We need the front end of a UAV's fuselage, the closed piece ahead of the nose cover and lower shell. It keeps rain out and carries the socket of an air-data probe.

From the nose datum, its rear edge butts against those shells at 150 mm, where the outside is 263 mm wide and runs from 524 to 751 mm above ground. A flat sill inside, 9.5 mm thick with its top some 603 mm above ground, spans the width and reaches forward to 135 mm. The lower shell and the sill are fixed; the nose cover is screwed on and comes off. The probe's socket has an 11.7 mm spigot and a 34 mm base, on the centreline at height 588, and its seat faces forward at 6 mm. Air pressure pushes on it with about 75 N; the probe weighs 120 g and sticks out some 370 mm. It has a 40 W heater, and its socket is aluminium. Sun can heat it to 50 °C. Yearly need: 24.

At 24 a year a closed, doubly curved cap calls for a cheap tool, so it is vacuum-formed in ABS over one male mould and trimmed at the rear edge. ABS keeps its shape at 50 °C and bonds well to the lower shell. The nose cover has to come off, so the edge above the sill gets no glue; the 0.2 mm gap there must be taped over against rain whenever the cover is closed.

The probe's heater is a hazard to the seat. If the tenth of the probe that sits in the socket gives off its share, 4 W, the socket can rise by some 80 °C in still air, and ABS softens near 95 °C. The heater must therefore stay off while the aircraft stands, and go off again after landing. On a fuse alone it would burn whenever the aircraft has power, so the power board's designer is asked for a switch in its line, good for 3 A (40 W at 28 V draw 1.4 A), that is open until the flight computers close it. They switch the heater on one minute before the take-off run, no sooner, and off again if the run is put off, so that the probe is free of ice when the airspeed is first needed. In that minute 4 W give 240 J, which warm the socket's 60 g or so of aluminium by some 4 °C; from then on the wind cools it.

The form grows steadily from tip to rim in every direction, so it draws off the mould along the fuselage without an undercut. It is 144 mm deep against 227 mm of height at the rim, a moderate draw. The wall is 2.3 mm, plenty for 75 N spread over the whole nose.

The tip is formed flat at 6 mm to give the probe's socket a seat, with a 12 mm hole for the spigot. The last 15 mm lies over the sill, which meets the cap at its two sides only. There it centres the cap sideways and gives the glue 15 by 9.5 mm on each side behind the butt joint. In height the cap is lined up with the lower shell and held with tape until the glue has set.

CAD program (CadQuery, mm):

```python
"""Nose cap."""

import math
import cadquery as cq

HULL = [  # x, half width, top, bottom
    (0, 16, 600, 576), (12, 34, 609, 567), (40, 62, 630, 553), (100, 104, 694, 534), (200, 154, 800, 517), (400, 214, 920, 504),
    (650, 254, 994, 503), (900, 279, 1033, 507), (1150, 290, 1049, 509), (1345, 294, 1050, 509), (1750, 294, 1043, 506),
    (2200, 292, 1048, 503), (2400, 288, 1058, 503), (2590, 286, 1064, 503), (2900, 278, 1068, 512), (3100, 264, 1062, 558),
    (3250, 236, 1044, 628), (3360, 186, 1012, 716), (3430, 108, 976, 784)]
FULL_ABOVE, FULL_BELOW = 2.3, 2.7  # 2 would be an ellipse
CAP_X, SEAM_X = 150, 1345
NOSE_Z, CHINE_Z = 588, 735
HULL_WALL = 2.5
LEAN = 0.05  # draft at every rim
SEAM = 0.09  # half the glue line between two trimmed edges


def cos(degrees):
    return math.cos(math.radians(degrees))


def steps(first, last, count):
    return [first + (last - first) * k / (count - 1) for k in range(count)]


def row(table, at):
    """The table's values at a station, on curves that pass through its rows and never overshoot them."""
    k = min(max(sum(r[0] <= at for r in table) - 1, 0), len(table) - 2)
    span = table[k + 1][0] - table[k][0]
    t, out = (at - table[k][0]) / span, []
    for i in range(1, len(table[0])):
        before, rate, after = ((table[j + 1][i] - table[j][i]) / (table[j + 1][0] - table[j][0]) for j in (max(k - 1, 0), k, min(k + 1, len(table) - 2)))
        p, q = (2 * r * rate / (r + rate) if r * rate > 0 else 0 for r in (before, after))
        out.append((1 + 2 * t) * (1 - t) ** 2 * table[k][i] + t * (1 - t) ** 2 * span * p + t * t * (3 - 2 * t) * table[k + 1][i] + t * t * (t - 1) * span * q)
    return out


def spread(fine, count, bend):
    """So many points of a fine line, closer together where it bends."""
    ways = [math.atan2(b[1] - a[1], b[0] - a[0]) for a, b in zip(fine, fine[1:])]
    run = [0]
    for k, (a, b) in enumerate(zip(fine, fine[1:])):
        run.append(run[-1] + math.dist(a, b) + bend * abs(ways[min(k + 1, len(ways) - 1)] - ways[max(k - 1, 0)]) / 2)
    spots = [(min(sum(r <= s for r in run), len(run) - 1) - 1, s) for s in steps(0, run[-1], count)]
    return [tuple(a + (b - a) * (s - run[k]) / (run[k + 1] - run[k]) for a, b in zip(fine[k], fine[k + 1])) for k, s in spots]


def inset(section, at, wall):
    """A half section moved inward until the wall, square to the surface, is that thick."""
    points, before, after, out = section(at), section(at - 0.5), section(at + 0.5), []
    for k, (u, v) in enumerate(points):
        a, b = points[max(k - 1, 0)], points[min(k + 1, len(points) - 1)]
        nu, nv = (b[1] - a[1]) / math.dist(a, b), (a[0] - b[0]) / math.dist(a, b)
        slope = (after[k][0] - before[k][0]) * nu + (after[k][1] - before[k][1]) * nv
        depth = wall * math.hypot(1, slope)
        out.append((u + nu * depth, v + nv * depth))
    return out


def curve(points):
    return cq.Edge.makeSpline([cq.Vector(*p) for p in points], parameters=list(range(len(points))))


UP, DOWN = 1, -1


def chine(x):
    """Height of the widest line, where the shells part."""
    return NOSE_Z + (CHINE_Z - NOSE_Z) * x / SEAM_X


def hull_lines(half, x):
    """Half width as a function of the distance from the chine, and the distances between which it holds."""
    width, top, bottom = row(HULL, x)
    high, full = (top - chine(x), FULL_ABOVE) if half == UP else (chine(x) - bottom, FULL_BELOW)

    def wide(z):
        return (width - LEAN * z) * max(1 - abs(z / high) ** full, 0) ** (1 / full)

    return wide, -4, high


def hull_section(half, x):
    wide, low, high = hull_lines(half, x)
    fine = [(-wide(z), z) for z in (low + (high - low) * (1 - cos(a)) / 2 for a in steps(0, 180, 400)[:-1])] + [(0, high)]
    left = spread(fine, 15, 0.35 * high)
    return left + [(-u, v) for u, v in left[-2::-1]]


CAP_TIP, CAP_WALL, PROBE_HOLE = 6, 2.3, 12


def cap_half(half, x, wall):
    points = inset(lambda at: hull_section(half, at), x, wall)[2:-2]
    return [(x, u, chine(x) + half * v) for u, v in points]


def cap_form(wall, first, last):
    rings = []
    for x in (first + (last - first) * t ** 1.3 for t in steps(0, 1, 20)):
        upper, lower = cap_half(UP, x, wall), cap_half(DOWN, x, wall)
        right = inset(lambda at: [(hull_lines(UP, at)[0](0), chine(at) + z) for z in (1, 0, -1)], x, wall)[1][0]
        start, end = (x, -right, chine(x)), (x, right, chine(x))
        rings.append(cq.Wire.assembleEdges([curve([start, *upper, end]), curve([end, *lower[::-1], start])]))
    return cq.Workplane(obj=cq.Solid.makeLoft(rings))


probe_hole = (
    cq.Workplane("YZ", origin=(CAP_TIP - 1, 0, NOSE_Z))
    .circle(PROBE_HOLE / 2)
    .extrude(2 * HULL_WALL + 1)
)

result = (
    cap_form(0, CAP_TIP, CAP_X + 3)
    .cut(cap_form(CAP_WALL, CAP_TIP + CAP_WALL, CAP_X + 6))
    .intersect(cq.Workplane("YZ").rect(2000, 2000).extrude(CAP_X - SEAM))
    .cut(probe_hole)
)
```
